Air arrives behind the laser cutter's head and is needed in front, on a lens unit that moves up and down. We need a rigid line between two soft hoses.

Origin: the focus motor's axis, at the underside of its shelf; x right, y rearward, z up.
- The supply hose, 4 mm bore, comes from a tie at (-35, 80, 22). A bought ferrule for 4 mm tube, 5 mm across and 2 mm long, is soldered on the line's end and holds this hose.
- The second hose, 3 mm bore, ends on an upright barb at (-52, -14), tip at z -42 to -117.
- A mounting tab, 1 mm thick, lies under the shelf from x 8 to 18.5 and y -16 to 16.
- The head's back plate fills y 20 to 22, up to x 8.
- The cover leaves room to x 19, but only to x 11 below z -35. Its open bottom is at z -88, its front wall at y -18.
- The focus nut moves behind y -9.5.

Pressure: 1.5 bar at most. 15,000 a year.

A soft hose led through these gaps could kink or touch the focus nut, so the route is a bent tube: brass, 4 mm outside with a 0.5 mm wall. At 1.5 bar the wall carries only 0.15 x 3 / (2 x 0.5) = 0.45 MPa. Brass also solders well to the tab.

The inlet points up and back at 30 degrees, toward the supply hose. From there the tube passes behind the back plate, round its right edge and forward under the tab, where 24 mm of straight tube can be soldered. It then drops between the focus nut and the cover's front wall, leaning inward by 16 degrees to enter the narrower lower part.

A U-turn at the bottom points the outlet up at z -69. That is near the middle of the barb's stroke, so one short arch of hose reaches both ends.

All five bends have a 6 mm radius, so one die makes them.

The model, in CadQuery:

```python
"""Air pipe, drawn from the nozzle's axis at table level: the brief's origin is at (72, 0, 185) here."""

import math
import cadquery as cq

BRACKET_T = 2
Z_MOTOR_Z = 187
PIPE_D = 4
PIPE_WALL = 0.5
PIPE_R = 6
PIPE_TAB_T = 1
PIPE_X, PIPE_Y, PIPE_LEAN, PIPE_SLANT, PIPE_Z0, PIPE_Z1 = 88.5, -14, 16, 30, 100, 116
PIPE_X0, PIPE_Y0, PIPE_RISE, PIPE_STUB = 63, 29, 30, 30  # behind the head it rises toward the supply hose
PIPE_Z = Z_MOTOR_Z - BRACKET_T - PIPE_TAB_T - PIPE_D / 2
PIPE_LEG = PIPE_X - PIPE_SLANT * math.sin(math.radians(PIPE_LEAN))

rise = cq.Vector(0, math.cos(math.radians(PIPE_RISE)), math.sin(math.radians(PIPE_RISE)))
PIPE_INLET = cq.Plane(cq.Vector(PIPE_X0, PIPE_Y0, PIPE_Z) + rise * PIPE_STUB, xDir=(1, 0, 0), normal=rise)
PIPE_CORNERS = [PIPE_INLET.origin.toTuple(), (PIPE_X0, PIPE_Y0, PIPE_Z), (PIPE_X, PIPE_Y0, PIPE_Z), (PIPE_X, PIPE_Y, PIPE_Z),
                (PIPE_LEG, PIPE_Y, PIPE_Z - PIPE_SLANT * math.cos(math.radians(PIPE_LEAN))), (PIPE_LEG, PIPE_Y, PIPE_Z0 + PIPE_R)]

turn, mouth = PIPE_Z0 + PIPE_R, PIPE_LEG - 2 * PIPE_R
path = cq.Wire.assembleEdges([
    *cq.Wire.makePolygon([cq.Vector(*p) for p in PIPE_CORNERS]).fillet(PIPE_R).Edges(),
    cq.Edge.makeThreePointArc(cq.Vector(*PIPE_CORNERS[-1]), cq.Vector(PIPE_LEG - PIPE_R, PIPE_Y, PIPE_Z0),
                              cq.Vector(mouth, PIPE_Y, turn)),
    cq.Edge.makeLine(cq.Vector(mouth, PIPE_Y, turn), cq.Vector(mouth, PIPE_Y, PIPE_Z1)),
])

# leads the air to the foot of the head, from where a soft hose arches over to the lens barrel
pipe = (
    cq.Workplane(PIPE_INLET)
    .circle(PIPE_D / 2)
    .circle(PIPE_D / 2 - PIPE_WALL)
    .sweep(path)
)

result = pipe
```
